- Closes the back of a box over a robot's electronics. A wireless router works inside.
- Datum: middle of the wall's lower edge.
- Side walls: inner faces 354 apart. Roof: underside at height 292. Square strips, 10 × 10, stand in the corners.
- A rail 30 wide passes through on the centre line, from height 22 to 52. The box is lifted straight up over it.
- Just inside, a 12 mm plug stands 22 left of the middle, from height 59 to 89. Fingers must reach it from behind.
- Its 4 mm lead comes out 30 left of the middle at height 171.
- Load: about 22 N of a 200 N push on the roof near the front.
- Dry, indoors, in plain view. 50 boxes a year.

Radio has to pass, which rules out metal. At 50 a year a flat panel of white acrylic needs no mould and no paint. The laser leaves a smooth edge that, once annealed against crazing, can be cemented to the side walls and the roof.

The panel is 354 × 292 mm and stands between the side walls. Three millimetres is plenty for 22 N, since the roof's push runs down in the plane of the sheet.

One notch serves the rail, the plug and the lead. It is open at the bottom, because the box rises past a rail that stays where it is; a closed window would trap it. The notch is 70 mm wide, which leaves 3 mm beside the lead and 20 mm on each side of the rail. At 182 mm high it ends 9 mm above the lead. Fingers grip the plug above the rail, where the notch is open from side to side: there are 7 mm to the left of the plug and 51 mm to its right, so they reach round it from the right.

Acrylic cracks from sharp inner corners, so the notch's two upper corners have a radius of 2 mm.

CAD program (OpenSCAD, mm):

```openscad
// Rear wall, drawn lying flat: y is the height above its lower edge, z runs outward through the sheet.

$fn = 96;

BOX_W = 360;
BOX_H = 300;
WALL_T = 3;
ROOF_T = 8;
NOTCH_W = 70;
NOTCH_H = 182;
CUT_R = 2;
WALL_H = BOX_H - ROOF_T;
INSIDE = BOX_W / 2 - WALL_T;
width = 2 * INSIDE;
notch = true;

module rounded_rectangle(w, h, r) {
    offset(r = r)
        square([w - 2 * r, h - 2 * r], center = true);
}

module panel() {
    linear_extrude(height = WALL_T)
        difference() {
            translate([-width / 2, 0])
                square([width, WALL_H]);
            if (notch)
                rounded_rectangle(NOTCH_W, 2 * NOTCH_H, CUT_R);
        }
}

panel();
```
